The controller board of a ball launcher is serviced through the floor of its ABS box. This part closes the opening and carries the board out with it. Datum: the opening's centre, on the box's underside, with heights counted upward.

- A recess of 129 x 123 mm, 5.1 mm deep, surrounds an opening of 111.4 x 105.4 mm. Its sides lean inward by 2°.
- Screw bosses in the box take 2.9 mm tapping screws at x ±40, y ±57 mm. Their heads are 5.5 mm across and 2.4 mm high.
- Nothing may stand below the underside, on which the machine is set down.
- The board is 110 x 104 x 1.6 mm, with holes for 2.9 mm screws at x ±50.5, y ±47.5 mm. Its underside belongs at 12 mm, with soldered leads below it.
- It carries only the board and the push of its plugs.
- Needed: 4,000 a year.

A flat plate with four posts does the whole job, and at 4,000 a year it is moulded in ABS like the box.

The plate measures 128 x 122 mm, so it lies in the recess with about 0.4 mm of play a side. It is 2.5 mm thick and bears on the recess's roof, which puts its underside at 2.6 mm. The 2.4 mm screw heads therefore stay inside the box's outline.

The plate reaches 9 mm past the board all round. Its own four screws pass through that border in 3.2 mm holes, clear of the board.

Four bosses, 6.2 mm across at the top, lift the board 6.9 mm above the plate and leave room for soldered leads. Their cored holes are 7.6 mm deep and stop 1.8 mm short of the underside, so the outside stays closed.

All posts point the same way, so the mould opens without slides.

The part in FreeCAD (millimetres):

```python
"""Hatch. Carries the main board. Heights here count from the hatch's own underside, 2.6 above the box's."""

import math
import FreeCAD as App
import Part
from FreeCAD import Vector

WALL = 2.5  # mouldings
DRAFT = 1
PILOT = {2.2: 1.7, 2.9: 2.3, 3.5: 2.8}  # thread-forming screws: cored hole
CLEAR = {2.2: 2.5, 2.9: 3.2, 3: 3.4, 3.5: 3.9, 4: 4.5}
BOSS = {2.2: 5, 2.9: 6.2, 3.5: 7.2}
MAIN_BOARD, MAIN_BOARD_AT = (110, 104), (47, -122, 12)
HATCH_Z, HATCH_LAP, HATCH_SCREWS = 2.6, 9, [(x, y) for x in (-40, 40) for y in (-57, 57)]  # the board comes out through the floor
MAIN_BOARD_HOLES = [(x, y) for x in (-50.5, 50.5) for y in (-47.5, 47.5)]
Z = Vector(0, 0, 1)


def lean(length, angle=DRAFT):
    return length * math.tan(math.radians(angle))


def peg(at, way, d, length, draft=0):
    """A round body, d across at its foot, that narrows by the draft."""
    if draft:
        return Part.makeCone(d / 2, d / 2 - lean(length, draft), length, at, way)
    return Part.makeCylinder(d / 2, length, at, way)


def boss(top, way, length, screw):
    """A screw boss from its free end down to its root."""
    return peg(top, way, BOSS[screw], length, -0.6)


def pilot(top, way, depth, screw):
    return peg(top, way, PILOT[screw], depth, 0.55)


def flat(points, z):
    return Part.makePolygon([Vector(x, y, z) for x, y in points + points[:1]])


def wedge(z, low, high, height):
    """A body between two outlines, height apart."""
    return Part.makeLoft([flat(low, z), flat(high, z + height)], True, True)


def block(z, x0, x1, y0, y1, height, draft=DRAFT):
    """A block that stands on the plane and narrows by the draft."""
    low, high = ([(x0 + e, y0 + e), (x1 - e, y0 + e), (x1 - e, y1 - e), (x0 + e, y1 - e)] for e in (0, lean(abs(height), draft)))
    return wedge(z, low, high, height)


def round_board(z, grow, height, draft=DRAFT):
    """A block that reaches past the main board's outline, about the board's middle."""
    x, y = (side / 2 + grow for side in MAIN_BOARD)
    return block(z, -x, x, -y, y, height, draft)


high = MAIN_BOARD_AT[2] - HATCH_Z
hatch = round_board(0, HATCH_LAP, WALL)
hatch = hatch.multiFuse([boss(Vector(x, y, high), -Z, high - 1, 2.9) for x, y in MAIN_BOARD_HOLES]).removeSplitter()
for x, y in MAIN_BOARD_HOLES:
    hatch = hatch.cut(pilot(Vector(x, y, high), -Z, high - 1.8, 2.9))
for x, y in HATCH_SCREWS:
    hatch = hatch.cut(peg(Vector(x, y, 0), Z, CLEAR[2.9], WALL))

result = hatch
Part.show(result)
```
